Four of these carry the plastic shell of a radio-controlled truck, so we need 20,000 a year. Shells differ in height. The buyer wants to set the height in 5 mm steps and lift the shell off without tools.

Each stands upright in a socket 15.2 mm deep, 6.7 mm across at the floor and 7.0 at the mouth. A 2.9 mm thread-forming screw crosses the socket 7.7 mm above its floor, running fore and aft. The floor has a 4 mm wide, 0.8 mm deep well in its middle. The shell should rest about 36 mm above the socket's floor. It is thin sheet, and is held down by a spring clip of 1 mm wire.

In a rollover half of the truck's 27 N can push sideways on one of them at shell height. Cold, wet snow.

A slim post that takes a rollover in the cold suits glass-filled nylon, moulded. It is 6.5 mm across, to slide into the socket, and 47 mm long. A 15 mm flange at 36 mm spreads the shell's load. Above it a 4.8 mm pin passes through the shell, with a 1.6 mm hole for the clip.

Seven 2.3 mm holes stand 5 mm apart from 2.5 mm above the foot, and the lower five can take the socket's screw. The lowest one raises the shell by a step; to lower it, the owner cuts 5 mm off the foot for each step, three steps at most. At a fourth the flange would meet the socket's mouth before the hole reached the screw. The first hole above the socket is the weak section, and it bears most with the shell raised. There 13.5 N x 23.5 mm = 317 N mm acts on a shaft pierced in line with a fore-and-aft push, which gives about 25 MPa.

The mould parts along the post's axis. All the holes lie in the direction in which it opens, so it needs no slides. The gate is on the foot, where the well clears its mark.

CAD program (CadQuery, mm):

```python
"""Body post."""

import cadquery as cq

PILOT = 2.3  # for 2.9 thread-forming screws
POST_D = 6.5
POST_PIN = 7.5

post = (
    cq.Workplane("XZ")
    .moveTo(0, 0)
    .lineTo(POST_D / 2 - 0.4, 0)
    .lineTo(POST_D / 2, 0.4)
    .lineTo(POST_D / 2, 33.8)
    .lineTo(7.5, 34.8)
    .lineTo(7.5, 36)
    .lineTo(2.4, 36.5)
    .lineTo(2.4, 45)
    .tangentArcPoint((0.4, 47), relative=False)
    .lineTo(0, 47)
    .close()
    .revolve(360, (0, 0), (0, 1))
)

pilots = (
    cq.Workplane("YZ")
    .pushPoints([(0, POST_PIN + 5 * k) for k in range(-1, 6)])
    .circle(PILOT / 2)
    .extrude(4, both=True)
)
cross_hole = cq.Workplane("YZ").center(0, 40).circle(1.6 / 2).extrude(4, both=True)

result = post.cut(pilots).cut(cross_hole)
```
